- Closes the outer end of a survey aircraft's right wing and holds its two thin skins in shape; the last rib is 94 mm further in.
- Datum: the end of the skins, with x forward from the 30% chord line.
- There the chord is 282 mm and the section about 40 mm thick over skins of 1 mm.
- Inside the leading edge, a strip stops 14 mm short of the skins' end.
- The aileron's hinge is at x −129. A rear spar fills the section from 12 to 16 mm ahead of it and stops 7 mm short of the skins' end; a hinge block on its front, up to 20 mm ahead of the hinge, stops 14 mm short. Behind them the aileron moves; its rear corner comes within 2 mm of the tip.
- Air load is about 0.9 kPa at most; knocks in a van are likelier to hurt it.
- Light and weatherproof. 40 a year.

The tip needs a spigot inside the skins and a closed outer face. Nylon powder printing makes both as one hollow piece without a mould, and nylon takes knocks well.

The cap is 14 mm wide and flush with the skins. Its last 3 mm draw in to soften the edge. The spigot reaches 12 mm into the wing, so it stays 2 mm clear of the leading-edge strip. At that depth it stops 22 mm ahead of the hinge, 2 mm short of the hinge block. A 0.15 mm gap all round at the skins' end leaves room for glue. The wing grows inward and the spigot does not, so at its inner end the glue must fill about 0.3 mm above and 0.6 mm at the nose.

The spigot's wall is about 1.5 mm, as is the end face; the cap's sides are about 2.5 mm, but thin to about 1 mm at the nose where the edge draws in. The hollow is open toward the wing, so loose powder falls out. Behind the hollow the section tapers and stays solid, which backs the trailing edge beside the moving aileron.

Beside the cap the spigot runs on aft, 7 mm deep, to 12 mm ahead of the hinge, where it is glued to the rear spar's end. Without this piece nothing would fill the 7 mm between the spar and the cap, and rain could pass from the aileron's bay into the wing through a hole of about 7 x 22 mm. The piece is solid and weighs about 1.6 g. It stays 2 mm clear of the aileron's round nose. The spar's end is slightly askew, so the glue there is 0.2 to 0.6 mm thick.

The model, in CadQuery:

```python
"""Right wing tip."""

import math
import cadquery as cq

BOND = 0.15  # glue line
SEAM = BOND / 2
PLY = 4
SPAN = 3000
BREAK_CHORD = 415
TIP_CHORD = 280
BREAK_Y = 358
TIP_W = 14
PANEL = SPAN / 2 - BREAK_Y
SKIN = 1.0
FOIL = {1: [(0, 0), (0.008, 0.0155), (0.025, 0.033), (0.06, 0.056), (0.12, 0.078), (0.2, 0.095), (0.3, 0.104), (0.4, 0.104), (0.5, 0.098), (0.6, 0.0855), (0.7, 0.066)],
        -1: [(0, 0), (0.008, 0.0145), (0.025, 0.024), (0.06, 0.031), (0.12, 0.0345), (0.2, 0.0336)]}
FLAP_R = 10
REAR_SPAR_AT = 12
X = cq.Vector(1, 0, 0)
Y = cq.Vector(0, 1, 0)


def sin(a):
    return math.sin(math.radians(a))


def cos(a):
    return math.cos(math.radians(a))


def tan(a):
    return math.tan(math.radians(a))


def lines(*points):
    return [cq.Edge.makeLine(a, b) for a, b in zip(points, points[1:])]


def across(y):
    """The plane of a rib at y: its x is forward, its y is up."""
    return cq.Location(cq.Plane.named("XZ", (0, y, 0)))


def prism(section, y0, y1, x0, x1):
    """The part of a section between x0 and x1, from y0 to y1."""
    solid = cq.Solid.extrudeLinear(section.moved(across(y0)), [], Y * (y1 - y0))
    window = cq.Workplane("XY").box(x1 - x0, 100, 100).translate(((x0 + x1) / 2, 0, 0))
    return cq.Workplane(obj=solid).intersect(window)


def contour(points, slope, aft, grow, side):
    """One side of an aerofoil: a curved nose through points, then a flat that falls by slope to x = aft; grown by grow."""
    points = [cq.Vector(*p) for p in points]
    length = points[0].x - points[-1].x
    steps = [math.sqrt((points[0].x - p.x) / length) for p in points]
    rise = (points[1].y - points[0].y) / steps[1]
    ways = [cq.Vector(-0.05 * rise, rise), cq.Vector(-2 * length, -2 * length * slope)]
    base = cq.Edge.makeSpline(points, tangents=ways, parameters=steps, scale=False)
    run = [base.tangentAt(s, mode="parameter") for s in steps]
    moved = [points[0] + X * grow, *(p + cq.Vector(t.y, -t.x) * grow for p, t in zip(points[1:], run[1:]))]
    ways[0] = ways[0] * ((moved[1].y - moved[0].y) / steps[1] / rise)
    moved.append(cq.Vector(aft, moved[-1].y - (moved[-1].x - aft) * slope))
    moved, ways = ([cq.Vector(p.x, side * p.y) for p in row] for row in (moved, ways))
    nose = cq.Edge.makeSpline(moved[:-1], tangents=ways, parameters=steps, scale=False)
    return [nose, *lines(*moved[-2:])], moved[0], moved[-1]


def foil_slope(side):
    u, v = FOIL[side][-1]
    return v / (1 - u)


def wing_contour(chord, side, grow, past=0.0):
    """grow is measured from the inside of the skin."""
    te, inside = -0.7 * chord, chord - SKIN
    return contour([(te + (1 - u) * inside, SEAM + v * inside) for u, v in FOIL[side]], foil_slope(side), te - past, grow, side)


def closed(one, other):
    """The wire round two contours."""
    return cq.Wire.assembleEdges([*one[0], *lines(one[2], other[2]), *other[0], *lines(other[1], one[1])])


def wing_section(chord, grow):
    """Inside the skins the section ends where it is 3 thick."""
    past = min((2 * grow - 3) / (foil_slope(1) + foil_slope(-1)), 0) if grow < 0 else 0
    return closed(wing_contour(chord, 1, grow, past), wing_contour(chord, -1, grow, past))


def outer_chord(y):
    return BREAK_CHORD + (TIP_CHORD - BREAK_CHORD) * y / PANEL


SWEEP = math.degrees(math.atan(0.7 * (BREAK_CHORD - TIP_CHORD) / PANEL))
UPPER, LOWER = (math.degrees(math.atan(foil_slope(side) / cos(SWEEP))) for side in (1, -1))
HINGE_AHEAD = ((FLAP_R - SKIN) * (1 / cos(UPPER) + 1 / cos(LOWER)) - 2 * SEAM) / (tan(UPPER) + tan(LOWER))
HINGE_UP = (FLAP_R - SKIN) / cos(LOWER) - SEAM - HINGE_AHEAD * tan(LOWER)
ACROSS_HINGE = cq.Vector(cos(SWEEP), -sin(SWEEP), 0)
HINGE_END = cq.Vector(-0.7 * outer_chord(PANEL - TIP_W), PANEL - TIP_W, HINGE_UP) + ACROSS_HINGE * HINGE_AHEAD


def make_left_wing_tip():
    """A square-cut cap with a softened edge; y from the end of the skins."""
    chord, spigot = outer_chord(PANEL - TIP_W), 12
    front = HINGE_END.x + REAR_SPAR_AT + 2 * PLY + 2
    back, step = HINGE_END.x + REAR_SPAR_AT, 7  # beside the cap the spigot runs on aft, to close the gap at the rear spar's end
    sections = [
        wing_section(c, grow).moved(across(y))
        for y, c, grow in ((0, chord, SKIN), (TIP_W - 3, TIP_CHORD, SKIN), (TIP_W, TIP_CHORD - 3, 0.1))
    ]
    inner = wing_section(chord, -BOND)
    room = prism(wing_section(chord, -1.6), -spigot, TIP_W - 1.5, front + 2, 200)
    return (
        cq.Workplane(obj=cq.Solid.makeLoft(sections, True))
        .union(prism(inner, -spigot, 0, front, 200))
        .union(prism(inner, -step, 0, back, front))
        .cut(room)
    )


result = make_left_wing_tip().mirror("XZ")
```
